This is the main body of the base of a forklift hopper. Sizes are from its rear face, its underside and its centre line.

- Two forks, up to 150 × 50 mm, enter from the rear at 600 mm centres, 52 mm up, for at least 500 mm.
- Flat plates close the ends, 400 mm either side of centre.
- Two 60 mm hinge tubes are welded to the front face, with their axis 590 mm forward and 77 mm up.
- The tipping body's floor lies 110 mm up and must not touch.
- A rubber stop is fixed to the front by two M8 screws, 165 mm either side of centre and 37 mm up.
- Latch brackets on top, 60 mm forward, pull up with 4.2 kN.
- Stiffening plates go inside, from the ends.
- It stands outdoors. 1,000 a year.

The hinge tubes set the front face at 560 mm (590 less their 30 mm radius), and the floor above limits the height. I make the deck 104 mm high, which leaves 6 mm of air.

One 6 mm S235 sheet, laser cut and bent four times, gives top, front and rear without a seam. The lower edges turn in by 60 mm, which stiffens them. The ends stay open for the inner plates. The inside radius is 8 mm, a little over one thickness.

The fork openings are 180 × 54 mm with 10 mm corners. A 150 × 50 mm fork has 15 mm at each side and 2 mm above and below. The openings stop 11 mm short of the bends, which is 19 mm from the bends' middle lines. A 6 mm sheet is bent over a die about 50 mm wide, which bears 25 mm from that line, so openings cut beforehand would be pulled out of shape. They are cut after bending, by plasma along a template. Two 9 mm holes in the front wall pass the M8 screws. These lie just outside the die's mouth and are cut in the flat sheet.

The model, in FreeCAD:

```python
"""Deck. x = 0 lies 105 mm ahead of the rear face; z = 0 is the underside."""

import FreeCAD as App
import Part
from FreeCAD import Vector

PLATE = 6
DECK_R = 8
REAR_X, FRONT_X, BASE_W, BASE_H = -105, 455, 812, 104  # parked, the hopper stands on this deck's rear edge and on two feet under the tipping body
RETURN = 60  # turned-in lower edges
FORK_W, FORK_H, FORK_R, FORK_PITCH = 180, 54, 10, 600  # 7 x 2 in fork pockets, for forks to 150 x 50
BUMPER_Z = 37
BOLT_PITCH = 165
BOLT_HOLE = 9
LENGTH, WIDTH = FRONT_X - REAR_X, BASE_W - 2 * PLATE


def rounded_box(length, width, height, corner, axis, radius):
    """Box from its lowest corner, with the four edges along axis rounded."""
    box = Part.makeBox(length, width, height, corner)
    edges = [e for e in box.Edges if abs(e.tangentAt(e.FirstParameter).dot(axis)) > 0.99]
    return box.makeFillet(radius, edges)


outside = rounded_box(
    LENGTH, WIDTH, BASE_H,
    Vector(REAR_X, -WIDTH / 2, 0), Vector(0, 1, 0), DECK_R + PLATE,
)
inside = rounded_box(
    LENGTH - 2 * PLATE, WIDTH, BASE_H - 2 * PLATE,
    Vector(REAR_X + PLATE, -WIDTH / 2, PLATE), Vector(0, 1, 0), DECK_R,
)
opening = Part.makeBox(
    LENGTH - 2 * RETURN, WIDTH, PLATE, Vector(REAR_X + RETURN, -WIDTH / 2, 0)
)
fork_pockets = [
    rounded_box(
        PLATE, FORK_W, FORK_H,
        Vector(REAR_X, y - FORK_W / 2, (BASE_H - FORK_H) / 2), Vector(1, 0, 0), FORK_R,
    )
    for y in (-FORK_PITCH / 2, FORK_PITCH / 2)
]
bolt_holes = [
    Part.makeCylinder(
        BOLT_HOLE / 2, PLATE, Vector(FRONT_X - PLATE, y, BUMPER_Z), Vector(1, 0, 0)
    )
    for y in (-BOLT_PITCH, BOLT_PITCH)
]

result = outside.cut(inside).cut(opening)
for tool in fork_pockets + bolt_holes:
    result = result.cut(tool)

Part.show(result)
```
